When the owner of a pool cleaning robot takes its filter out, two propellers lie open above. A barrier must keep hands away from them and still pass all the water.

Datum: centre of the robot; heights are from the faces of four bosses that point down, at X ±85, Y ±172 mm. They take 3.9 mm screws.
- The propellers' ducts reach down to 5.5 mm below the boss faces, and their screwed legs, at X 0, Y ±83 to ±106, to 15.5 mm.
- Four screw heads at X ±110, Y ±60 reach down to 17.6 mm below the boss faces.
- The filter's highest edge is 24 mm below them.
- A wall surrounds the space, 20 mm below the boss faces at X ±121.2, Y ±193. Between Y ±90 its sides lean in, there to X ±117.
- Flow: 3 litres a second, upward, with little loss.
- A test finger, 12 mm across, must not pass, pushed with 20 N.
- Chlorinated water, no sun. One per robot, 30,000 a year.

A finger of 12 mm sets the slots' width, and the flow sets how many there are. Slots of 9 mm stop the finger. With 144 of them 35 mm long and 24 shorter ones at the ends, 61% of the plate is open, and water passes at only 0.06 m/s.

The plate is 222 × 376 mm and 3 mm thick. It lies 19 to 22 mm below the boss faces, which leaves 2 mm over the filter and 1.4 mm under the lowest screw heads, and keeps fingers as far from the propellers as the room allows. Four hollow posts reach up to the bosses, with the screw heads sunk inside them.

Along its edges the plate leaves 10.2 mm or less to the wall. Its corners are rounded at only 3 mm, which leaves 10.6 mm there: at 8 mm the gap would be 12.0 mm and the finger would just pass.

Over a span of 344 mm a flat grid would be limp, so two ribs run along it on solid bars, 16 mm above the plate. A finger can push right under one of them. With 20 N in the middle, that rib takes 1720 N mm: 13 MPa even if it works only with the bar under it, while PP yields at about 30, and it bends by less than 10 mm. Ribs of 8 mm would do only while both share the load, at about 20 MPa; one alone would see 38 MPa and bend by 48 mm. The ribs end 3 mm below the boss faces.

The grid between the ribs must bear the finger as well. With 20 N in the middle, one of the 4 mm bars across, 144 mm from rib to rib, takes 720 N mm. If it were as thin as the plate, that would be 120 MPa alone. The bars along the plate would pass about two thirds of that on to its neighbours, but some 40 MPa would stay, again above yield. So the bars across are 6 mm high, with the added height on top: that gives 32 MPa for a bar alone and about 16 when they share.

The bars keep that height out to the long edges, 39 mm beyond the ribs. A finger there gives a bar 780 N mm, 34 MPa alone and about 25 when they share, and the rib beside it carries 25 N, at 16 MPa. The plate's two ends, 6 mm wide, are raised alike, which brings them from 80 MPa alone to 29. All these bars end 16 mm below the boss faces, clear of the ducts' legs, and none lies under the low screw heads.

PP doesn't mind chlorine and is tough enough to bend and come back. Everything draws in one direction, without slides.

CAD program (build123d, mm):

```python
"""Guard. Z points up from the pool's floor; the boss faces lie at Z 102."""

from functools import cache
from math import acos, sin, tan
from build123d import *

big_clear = 4.3
guard_x, guard_y, guard_z, guard_top = 111, 188, 80, 102
guard_slot, guard_bar, guard_slots = (9, 35), (3, 4), (18, 8)
guard_screws = [(x, y) for x in (-85, 85) for y in (-172, 172)]
SIDES = (-1, 1)
CUT = Mode.SUBTRACT


def sketch(plane, *corners):
    """A closed outline on a plane; a third number rounds that corner."""
    points, edges, marks = [plane.from_local_coords((c[0], c[1])) for c in corners], [], []
    for k, corner in enumerate(corners):
        p = points[k]
        if len(corner) < 3:
            marks.append((p, None, p))
            continue
        u, v = (points[k - 1] - p).normalized(), (points[(k + 1) % len(points)] - p).normalized()
        half = acos(u.dot(v)) / 2
        marks.append((p + u * (corner[2] / tan(half)), p + (u + v).normalized() * (corner[2] / sin(half) - corner[2]), p + v * (corner[2] / tan(half))))
    for (a, middle, b), following in zip(marks, marks[1:] + marks[:1]):
        edges += [Edge.make_three_point_arc(a, middle, b)] if middle is not None else []
        edges.append(Edge.make_line(b, following[0]))
    face = Face(Wire(edges))
    return face if face.normal_at().dot(plane.z_dir) > 0 else Face(Wire([edge.reversed() for edge in reversed(edges)]))


def turned(plane, *corners, start=0, arc=360):
    """A section of (radius, height) corners, revolved about the plane's normal."""
    return plane * Solid.revolve(sketch(Plane.XZ, *corners), arc, Axis.Z).rotate(Axis.Z, start)


def pin(plane, u, v, start, end, d, d_end=None):
    """A boss or core pin along the plane's normal, d across at start and d_end at its end."""
    return turned(plane.shift_origin(plane.from_local_coords((u, v))), (0, start), (d / 2, start), ((d_end or d) / 2, end), (0, end))


def rib(plane, u0, u1, v0, v1, start, end, lean=0.0):
    """A block along the plane's normal that is smaller by lean on each side at its end."""
    (u0, u1), (v0, v1) = sorted((u0, u1)), sorted((v0, v1))
    ends = [Wire.make_polygon([(u0 + s, v0 + s, h), (u1 - s, v0 + s, h), (u1 - s, v1 - s, h), (u0 + s, v1 - s, h)]) for h, s in ((start, 0), (end, lean))]
    return plane * Solid.make_loft(ends, ruled=True)


XY = Plane.XY


def guard_posts(t):
    return [pin(XY, x, y, guard_z - t, guard_top - t, 15 - 2 * t, 14 - 2 * t) for x, y in guard_screws]


@cache
def make_guard():
    pitch_x, pitch_y = (slot + bar for slot, bar in zip(guard_slot, guard_bar))
    with BuildPart() as guard:
        with BuildSketch(XY.offset(guard_z)):
            RectangleRounded(2 * guard_x, 2 * guard_y, 3)  # a larger radius lets a finger past the corners
            with GridLocations(pitch_x, pitch_y, *guard_slots):
                Rectangle(*guard_slot, mode=CUT)
            with GridLocations(pitch_x, 2 * guard_y - 36, 12, 2):
                Rectangle(guard_slot[0], 24, mode=CUT)
        extrude(amount=3)
        add([*guard_posts(0), *(rib(XY, s * 72 - 1.2, s * 72 + 1.2, -guard_y + 4, guard_y - 4, guard_z + 2, guard_z + 19, 0.2) for s in SIDES)])
        # the bars across and the plate's two ends are 6 high
        across = [3 - guard_y, *(k * pitch_y for k in range(-4, 5)), guard_y - 3]
        add([rib(XY, 2 - guard_x, guard_x - 2, y - 1.9, y + 1.9, guard_z + 2, guard_z + 6, 0.05) for y in across])
        add([*guard_posts(2.4), *(pin(XY, x, y, guard_z, guard_top + 1, big_clear) for x, y in guard_screws)], mode=CUT)
    return guard.part


result = make_guard()
```
